A toy drone needs a front piece that looks like a car's grille, holds two lamps and takes the knocks on the nose that get past the front rotors. Measure forward from its back plane, sideways from the centreline and up from the floor, in mm. Two 3 mm LEDs, with flanges of 3.8 by 1, stand on a board against the back plane at ±20.9, height 41.9. The board is held by one 1.4 x 4 tapping screw at the centre, height 43.4. The part sits on the hull's chin, whose top is at height 40.3 out to ±16.9 at the back plane and ±16.4 at 3.1 ahead. The inner face of the chin's front wall is 8.2 ahead, 1.2 below that top. A cover closes over it from above and traps it. It may reach 18 forward, ±28 sideways and from 36 to 50 in height. Yearly need: 300,000.

Tinted polycarbonate gives a glossy blue face and survives knocks on the nose. The part is moulded and drawn forward, so the grille and lamp openings all form in the polished cavity without slides.

The face wall is 1.7 mm, measured level. The grille leans by about 20°, so square to it the wall is 1.6 mm, and 1.2 mm behind the cells. The grille cells are 0.45 mm deep and leave 1.25 mm; the lamp recesses are 0.6 mm deep and leave 1.1 mm. The rim walls are 1.1 mm.

Each lamp gets a 3.3 mm hole that widens forward, with 4 mm of room for its flange behind. One central boss takes the board's screw, and a rib ties it to the floor.

The cover stops the bar from lifting, but something must also keep it from coming forward. Two ribs at ±8 mm hang 1.2 mm below the chin's top and end against its front wall. They hold the bar without screws of its own. Notches lighten the top wall where the cover hides it.

The bar's underside lies flat on the chin and turns down beside it at ±17.0. The chin's top is ±16.9 wide at the back plane, so the turn clears it by 0.1 mm. With the turn at ±16.6, the bar would ride about 0.3 mm high and keep the cover from closing.

The part in build123d (millimetres):

```python
"""Nose bar. Its back plane lies at y = -56.4 and forward is -y; x is sideways and z is the height above the floor."""

import math
from build123d import *

WALL = 0.9
DRAFT = 1.0
PLAY = 0.1
LEAD_IN = 0.3
SMALL_L = 4
SMALL_PILOT = 1.1
SMALL_BOSS = 3.2
NOSE_Y = -56.4
CHIN_TOP = 40.3
CHIN_RIM = [(11.5, -66.3), (16.4, -59.5), (19.2, -42), (19.2, -38.5)]
BAR_TOP, BAR_BOTTOM, BAR_WALL = 48.5, 36.5, 1.7
BAR_UPPER = [(0, -73.2, 40), (15.3, -70.5, 2), (26.2, NOSE_Y), (26.2, -50)]
BAR_LOWER = [(0, -68.2, 40), (15.6, -66.6, 2), (24.9, NOSE_Y), (24.9, -50)]
BAR_FRONT = [(17, CHIN_TOP), (19.6, 37), (29, 38), (29, 45.2), (16, 47.5), (0, 48.2)]  # turns down just outside the chin's top
GRILLE_COLUMNS, GRILLE_PITCH, GRILLE_ROWS, GRILLE_CELL, GRILLE_DEPTH = 8, 3.9, (42, 43.45, 44.9, 46.35), (3.2, 0.85), 0.45
GRILLE_CORNER = [(15.7, 16.6), (15.7, 17.5), (15.7, 18.3), (15.7, 18.7)]
BROW, BROW_DEPTH = [(16.85, 41), (17.35, 41), (21.2, 47.3), (20.7, 47.3)], 0.3  # the groove between grille and eye
EYE_X, EYE_Z, EYE_D, EYE_DEPTH = 20.9, 41.9, 3.3, 0.6
EYE = [(19.9, 38.2, 0.5), (23.7, 38.7, 0.5), (24.3, 44.8, 0.5), (21, 45.5, 0.5), (18.2, 40.9, 0.5)]
BAR_RIM = 1.1
BAR_RIB_X = 8
LED_FLANGE = 3.8
BAR_NOTCH, BAR_NOTCH_Y = (3, 45.8, 14, 50), -66  # lightens the top wall under the cover
LAMP_SCREW_Z = 43.4
AHEAD = Plane.XZ  # sketches in x and z, heights toward the nose


def tan(degrees):
    return math.tan(math.radians(degrees))


def whole(half):
    """An outline, or a list of places, with its mirror image about x = 0."""
    return list(half) + [(-p[0], *p[1:]) for p in reversed(half) if p[0]]


def rectangle(x0, y0, x1, y1, r=0):
    (x0, x1), (y0, y1) = sorted((x0, x1)), sorted((y0, y1))
    return [(x0, y0, r), (x1, y0, r), (x1, y1, r), (x0, y1, r)]


def centred(x, y, width, length, r=0):
    return rectangle(x - width / 2, y - length / 2, x + width / 2, y + length / 2, r)


def plan(corners, z=0, inset=0, on=Plane.XY):
    """The sketch of an outline with rounded corners, at height z on a plane and moved in by inset."""
    points = [Vector(c[0], c[1], z) for c in corners]
    sense = math.copysign(1, sum(a.cross(b).Z for a, b in zip(points, points[1:] + points[:1])))
    bends = []
    for k, (point, corner) in enumerate(zip(points, corners)):
        into, out = (point - points[k - 1]).normalized(), (points[(k + 1) % len(points)] - point).normalized()
        turn = math.atan2(into.cross(out).Z, into.dot(out))
        inward = Vector(0, 0, sense).cross(into + out).normalized()
        point += inward * (inset / math.cos(turn / 2))
        if len(corner) > 2 and corner[2]:
            r = max(corner[2] - inset * math.copysign(1, turn * sense), 0.1)
            run = r * math.tan(abs(turn) / 2)
            bends.append([point - into * run, point + (out - into).normalized() * r * (1 / math.cos(turn / 2) - 1), point + out * run])
        else:
            bends.append([point])
    edges = []
    for bend, following in zip(bends, bends[1:] + bends[:1]):
        if len(bend) == 3:
            edges.append(Edge.make_three_point_arc(*bend))
        if (following[0] - bend[-1]).length > 1e-5:
            edges.append(Edge.make_line(bend[-1], following[0]))
    return on.from_local_coords(Face(Wire(edges)))


def prism(corners, z0, z1, draft=DRAFT, inset=0, on=Plane.XY, mode=Mode.ADD):
    """An outline drawn from z0 to z1, narrowing on the way by its draft."""
    if not draft:
        return extrude(plan(corners, z0, inset, on), z1 - z0, dir=on.z_dir, mode=mode)
    return loft([plan(corners, z0, inset, on), plan(corners, z1, inset + abs(z1 - z0) * tan(draft), on)], ruled=True, mode=mode)


def rib(corners, root, tip, on=Plane.XY, mode=Mode.ADD):
    """A rib whose outline is given at its tip; it grows toward its root."""
    return prism(corners, tip, root, -0.6, on=on, mode=mode)


def turned(profile, at=(0, 0), on=Plane.XY, mode=Mode.ADD):
    """A profile of (radius, height) revolved about an axis along the plane's normal."""
    seat = on.shift_origin(on.from_local_coords((at[0], at[1], 0)))
    section = Face(Wire.make_polygon([seat.from_local_coords((r, 0, z)) for r, z in profile]))
    return revolve(section, Axis(seat.origin, seat.z_dir), mode=mode)


def post(at, d, z0, z1, draft=DRAFT, on=Plane.XY, mode=Mode.ADD):
    """A round post or hole of diameter d at z0, narrowing toward z1."""
    return turned([(0, z0), (d / 2, z0), (d / 2 - abs(z1 - z0) * tan(draft), z1), (0, z1)], at, on, mode)


def boss(at, d, root, tip, on=Plane.XY, mode=Mode.ADD):
    return post(at, d, tip, root, -DRAFT, on, mode)


def bore(at, d, mouth, end, lead=LEAD_IN, on=Plane.XY):
    """A straight cored hole with a lead-in at its mouth."""
    way = math.copysign(lead, end - mouth)
    return turned([(0, mouth), (d / 2 + lead / 2, mouth), (d / 2, mouth + way), (d / 2, end), (0, end)], at, on, Mode.SUBTRACT)


def bar_room(inset=0, back=NOSE_Y, mode=Mode.ADD):
    """The nose bar's outline from ahead, drawn toward the nose."""
    return prism(whole(BAR_FRONT), -back, 76, 0.7, inset - (back - NOSE_Y) * tan(0.7), AHEAD, mode)


def bar_face(depth=0, mode=Mode.ADD):
    """All that lies behind the leaning face of the nose bar, or depth under it."""
    return loft([plan(whole(corners), z, depth) for corners, z in ((BAR_LOWER, BAR_BOTTOM), (BAR_UPPER, BAR_TOP))], ruled=True, mode=mode)


def bar_inside(wall):
    with BuildPart() as room:
        bar_face(wall)
        bar_room(wall * BAR_RIM / BAR_WALL, NOSE_Y + 1, Mode.INTERSECT)
    return room.part


def bar_notch(side, mode=Mode.SUBTRACT):
    x0, z0, x1, z1 = BAR_NOTCH
    return prism(rectangle(side * x0, z0, side * x1, z1), -NOSE_Y, -BAR_NOTCH_Y, on=AHEAD, mode=mode)


with BuildPart() as bar:
    bar_face()
    bar_room(0.02, mode=Mode.INTERSECT)
    with BuildPart(mode=Mode.SUBTRACT):
        with BuildSketch(AHEAD.offset(-NOSE_Y)):
            for z, (x0, x1) in zip(GRILLE_ROWS, GRILLE_CORNER):
                with Locations((0, z)), GridLocations(GRILLE_PITCH, 0, GRILLE_COLUMNS, 1):
                    Rectangle(*GRILLE_CELL)
                with Locations((0, z - 0.1)), GridLocations(x0 + x1, 0, 2, 1):
                    Rectangle(x1 - x0, GRILLE_CELL[1])
        extrude(amount=20)
        bar_face(GRILLE_DEPTH, Mode.SUBTRACT)
    for side in (1, -1):
        with BuildPart(mode=Mode.SUBTRACT):
            prism([(side * x, z, r) for x, z, r in EYE], -NOSE_Y, 72, -DRAFT, on=AHEAD)
            bar_face(EYE_DEPTH, Mode.SUBTRACT)
        with BuildPart(mode=Mode.SUBTRACT):
            prism([(side * x, z) for x, z in BROW], -NOSE_Y, 72, 0, on=AHEAD)
            bar_face(BROW_DEPTH, Mode.SUBTRACT)
    with BuildPart(mode=Mode.SUBTRACT):
        add(bar_inside(BAR_WALL))
        boss((0, LAMP_SCREW_Z), SMALL_BOSS, 72, -NOSE_Y, AHEAD, Mode.SUBTRACT)
        rib(rectangle(-0.8, CHIN_TOP, 0.8, LAMP_SCREW_Z), 72, -NOSE_Y, AHEAD, Mode.SUBTRACT)
    bore((0, LAMP_SCREW_Z), SMALL_PILOT + PLAY, -NOSE_Y, -NOSE_Y + 2 * SMALL_L, on=AHEAD)
    for side in (1, -1):
        bar_notch(side)
        post((side * EYE_X, EYE_Z), EYE_D, -NOSE_Y + 1, 70, -DRAFT, AHEAD, Mode.SUBTRACT)
        post((side * EYE_X, EYE_Z), LED_FLANGE + 2 * PLAY, -NOSE_Y, -NOSE_Y + 1 + PLAY, 0, AHEAD, Mode.SUBTRACT)
        # A rib drops behind the chin's front wall and keeps the bar from coming forward.
        prism(centred(side * BAR_RIB_X, CHIN_TOP - 0.3, 1.3, 1.8), -NOSE_Y, -CHIN_RIM[0][1] - WALL - 0.8, 0.6, on=AHEAD)

result = bar.part
```
